Once the belt is on a flipper's tip wheel, its outer side needs something to stop it running off. The part must come off again for a belt change.

The wheel is plastic, with a solid rim from 87 to 97.3 mm radius and 31 belt grooves that reach down to 92 mm. M3 threads lie on a 91.8 mm radius, midway between grooves. Counting the gaps from 0, they are in gaps 0, 4, 8, 12, 16, 19, 23 and 27. The wheel's outer face is 199.5 mm from the robot's middle, and a fixed beam begins at 202 mm. The belt's back lies at 100.3 mm radius, and the flange must stay below it so that stairs meet rubber.

When the robot turns on the spot, the belt may push sideways with 380 N and rubs as it runs. Annual quantity: 120.

Only 2.5 mm lies between wheel and beam, so a flat ring 2 mm thick is the natural shape and leaves 0.5 mm of clearance. It can be laser-cut from hard-rolled stainless sheet.

The inner radius is 87 mm, like the rim's. The outer radius is 99.3 mm: 2 mm above the rim to hold the belt's edge, and 1 mm below its back. The belt pushes the ring away from the wheel, so the rim cannot support it; only the screws hold it.

Sixteen M3 screws hold it. Their heads must not stand out toward the beam, so the holes are countersunk 1.7 mm deep, which just fits the thickness. They stand two gaps apart, but those in gaps 16 and 17 are side by side, because the number of gaps is odd and every thread needs the solid material between two grooves.

The wheel's eight threads alone would leave the ring too weak between its screws, which would stand up to 72 mm apart. The ground can push the belt at one spot, and 380 N midway between two screws would give 380 × 72 / 8 = 3420 N mm. On a section of 12.3 × 2² / 6 = 8.2 mm³ that is 417 MPa, while 6061-T6 yields at about 275 MPa. An aluminium ring would also bend by over 1 mm, and has only 0.5 mm of clearance.

So the ring has eight more screws, in gaps 2, 6, 10, 14, 17, 21, 25 and 29, and the wheel's designer is asked for eight more threads there, like the others. The screws stand at most 37 mm apart, and 380 × 37 / 8 = 1760 N mm gives 214 MPa. Across a countersink, where only 4.5 mm³ of the section is left, it is about 390 MPa, still too much for 6061. The ring is therefore cut from 2 mm hard-rolled stainless sheet 1.4310 with a yield of at least 700 MPa, which leaves room for its twist. It bends by about 0.2 mm, and weighs 109 g, against 37 g in aluminium.

The belt's edge would wear plain aluminium, especially with grit. The hard-rolled stainless is hard enough bare, so the ring has no coating, but its countersinks need a carbide tool.

The part in CadQuery (millimetres):

```python
"""Tip flange, drawn about the wheel's axis. z = 0 lies on the wheel's outer face, and the countersinks open toward the beam."""

import math
import cadquery as cq

TIP_TEETH = 31
TIP_R = 97.3
FLANGE_THICK = 2  # hard-rolled stainless sheet 1.4310
FLANGE_RISE = 2
COVER_TIP_R = TIP_R + FLANGE_RISE
CLEARANCE = {2: 2.4, 2.5: 2.9, 3: 3.4, 4: 4.5, 5: 5.5, 6: 6.6, 8: 9}


def polar(r, angle, centre=(0, 0)):
    return centre[0] + r * math.cos(math.radians(angle)), centre[1] + r * math.sin(math.radians(angle))


# At most two gaps apart, so that the ring bears the belt's push between them; the wheel needs eight more threads to match
TIP_FLANGE_SCREWS = [polar(TIP_R - 5.5, (round(k * TIP_TEETH / 16) + 0.5) * 360 / TIP_TEETH) for k in range(16)]


def countersunk(body, points, m):
    head = 1.12 * m
    return (
        body.faces(">Z")
        .workplane(origin=(0, 0, 0))
        .pushPoints(points)
        .cskHole(CLEARANCE[m], 2 * head, 90)
    )


TIP_RIM_R = 87
inside = TIP_RIM_R
outside = COVER_TIP_R
holes = TIP_FLANGE_SCREWS

flange = cq.Workplane("XY").circle(outside).circle(inside).extrude(FLANGE_THICK)
flange = countersunk(flange, holes, 3)

result = flange
```
